Sensor modules cling to a robot's chest by magnets and touch three contacts there. We need the piece that holds magnets and contacts in place and keeps them apart electrically. 30,000 a year.

The datum is the face of a circuit board, z toward the outside. The chest wall begins at z = 1.5 and is 2 mm thick. It has a slot with round ends, 25.9 × 6.5 mm, centred on the contacts.

The contacts are 1.5 mm pins, soldered to the board at x = -2.54, 0 and 2.54, and end at z = 4.1. The two magnets stand on the board at x = ±7.8 and end at the same height. Each has a round-ended body of 7 × 3 mm on a foot 7 mm long and 1.3 mm high. The foot is 4.2 mm wide on the north magnet, at negative x, and 5 mm on the south one.

The board has a free 1.7 mm hole at (0, 3.3). Every module that is pulled off tugs at the magnets, and they must never come out or change places.

The piece insulates and has fine detail, so it is moulded in PA6. It needs no fastening: a flange of 29 × 9.4 × 1.5 mm fills the gap between board and chest and can't pass the slot.

From it a strip of 25.6 × 6.2 mm goes through the slot with 0.15 mm of room all round. It ends at z = 4.1, level with contacts and magnets and 0.6 mm proud of the wall, so a module meets one flat face. The edge has a 0.3 mm chamfer.

The magnets go in from the board's side. Their pockets are stepped like the magnets, so the wide foot is caught behind the strip when a module is pulled away. Each pocket is 0.2 mm wider than its own foot; the 5 mm foot doesn't enter the 4.2 mm one's pocket, so the poles can't be swapped.

The contact holes are 1.7 mm, which leaves 0.8 mm of wall to the magnets. A peg in the board's odd hole stops the insert going in turned round.

CAD program (CadQuery, mm):

```python
"""Port insert. Lies on the port board at z = 0; its flange is trapped behind the chest, and the magnets behind it."""

import cadquery as cq

WALL = 2
PORT_STRIP = (25.6, 6.2)
PORT_FLANGE = (29, 9.4, 1.5)
PORT_PROUD = 0.6
MAGNET = (7, 3)
MAGNET_X = 7.8
CONTACT_D = 1.5
CONTACT_PITCH = 2.54
MAGNET_FOOT, MAGNET_PLAY = 1.3, 0.2  # the foot keeps it behind the insert
NORTH, SOUTH = -1, 1
MAGNET_FEET = {NORTH: 4.2, SOUTH: 5}  # widths; a south magnet doesn't go into a north one's pocket
PORT_KEY, PORT_KEY_D = (0, 3.3), 1.5  # clocks an insert on the board

PORT_FACE = PORT_FLANGE[2] + WALL + PORT_PROUD
CONTACTS = [(k * CONTACT_PITCH, 0) for k in (-1, 0, 1)]  # ground, signal, 5 V


def make_magnet(pole, play=0.0):
    foot = (
        cq.Workplane("XY")
        .rect(MAGNET[0] + play, MAGNET_FEET[pole] + play)
        .extrude(MAGNET_FOOT + play / 2)
        .edges("|Z")
        .fillet(0.5)
    )
    return cq.Workplane("XY").slot2D(MAGNET[0] + play, MAGNET[1] + play).extrude(PORT_FACE).union(foot)


strip = cq.Workplane("XY").slot2D(*PORT_STRIP).extrude(PORT_FACE).faces(">Z").edges().chamfer(0.3)
key = cq.Workplane("XY").center(*PORT_KEY).circle(PORT_KEY_D / 2).extrude(-1.2)

port = cq.Workplane("XY").slot2D(*PORT_FLANGE[:2]).extrude(PORT_FLANGE[2]).union(strip).union(key)
for pole in MAGNET_FEET:
    port = port.cut(make_magnet(pole, MAGNET_PLAY).translate((pole * MAGNET_X, 0, 0)))
port = port.cut(cq.Workplane("XY").pushPoints(CONTACTS).circle(CONTACT_D / 2 + 0.1).extrude(PORT_FACE))

result = port
```
